- Platform under a camera unit on a vineyard robot.
- Datum: middle of its front edge; x to the right, y backward.
- Above: four rubber mounts of 14 mm diameter with M4 studs 5 mm long, at x ±89 mm and y 12 and 258 mm.
- Below: a round flange of 96 mm diameter on the supporting post, centred at x −42, y 165 mm. Four M5 screws come up through its curved slots on a 38 mm radius, so the platform can be turned ±25° and clamped.
- A cable comes up through the post's centre in a bush of 24 mm outside diameter.
- The unit weighs about 5 kg, with its centre of mass near y 75 mm; allow three times that weight for jolts.
- Screws must go in from below only.
- 10 a year, outdoors.

The front mounts are the hard case. They carry about three quarters of 150 N, 56 N each, and stand 112 mm (left) and 153 mm (right) beyond the round flange's edge. The flange grips only 96 mm of the plate's width, and a 5 mm plate that wide has a section modulus of 400 mm³, so 56 × (112 + 153) / 400 gives 37 MPa, where 6061-T6 yields at about 240 MPa. The right front corner sags about 1 mm. No ribs or folded edges are needed.

So it is a flat 6061 plate, 192 x 272 mm, laser cut, just large enough to support all four mounts.

The 5 mm also gives the threads their depth. M4 holes take the mounts' full studs, and four M5 threads on the 38 mm radius take the clamping screws from below. No nuts lie under the camera unit, where nobody could hold them.

A 24 mm hole on the post's axis takes the cable's bush. Corners are rounded to 4 mm.

The model, in build123d:

```python
"""Head shelf."""

from math import cos, radians, sin
from build123d import *

X, Y, Z = Vector(1, 0, 0), Vector(0, 1, 0), Vector(0, 0, 1)
BASED = (Align.CENTER, Align.CENTER, Align.MIN)
SHELF_W = 192
SHELF_T = 5
MOUNT_X = 89
HEAD_SHELF_L = 272
HEAD_MOUNTS = (12, 258)
HEAD_POST = (-42, 165)
CABLE_HOLE = 24
PAN_R = 38
PAN_ANGLES = range(45, 360, 90)


def at(point, z=Z, x=None):
    """The place at a point whose own Z, and X if given, lie along these ways."""
    z = Vector(z).normalized()
    x = Vector(x) if x is not None else X if abs(z.X) < 0.9 else Y
    return Plane(Vector(point), x - z * x.dot(z), z).location


def polar(r, angle):
    return r * cos(radians(angle)), r * sin(radians(angle))


def outline(points, radius=0):
    with BuildSketch() as sketch:
        turning = sum(a[0] * b[1] - a[1] * b[0] for a, b in zip(points, [*points[1:], points[0]]))
        Polygon(*(points if turning > 0 else points[::-1]), align=None)
        if radius:
            fillet(sketch.vertices(), radius)
    return sketch.sketch


def rod(point, way, d, length, mode=Mode.ADD):
    with Locations(at(point, way)):
        Cylinder(d / 2, length, align=BASED, mode=mode)


def block(xs, ys, zs, radius=0, mode=Mode.ADD):
    """A block between these limits, its upright edges rounded."""
    extrude(Plane.XY.offset(zs[0]) * outline([(xs[0], ys[0]), (xs[1], ys[0]), (xs[1], ys[1]), (xs[0], ys[1])], radius), zs[1] - zs[0], mode=mode)


def drill(point, way, d, depth):
    rod(point, way, d, depth, Mode.SUBTRACT)


def mount_points(ys):
    return [(x, y) for x in (-MOUNT_X, MOUNT_X) for y in ys]


length = HEAD_SHELF_L
mounts = HEAD_MOUNTS
post = HEAD_POST
screws = [polar(PAN_R, a) for a in PAN_ANGLES]
hole = 5

with BuildPart() as part:
    block((-SHELF_W / 2, SHELF_W / 2), (0, length), (0, SHELF_T), 4)
    for x, y, d in [(*post, CABLE_HOLE), *((*p, 4) for p in mount_points(mounts)), *((post[0] + x, post[1] + y, hole) for x, y in screws)]:
        drill((x, y, 0), Z, d, SHELF_T)

result = part.part
```
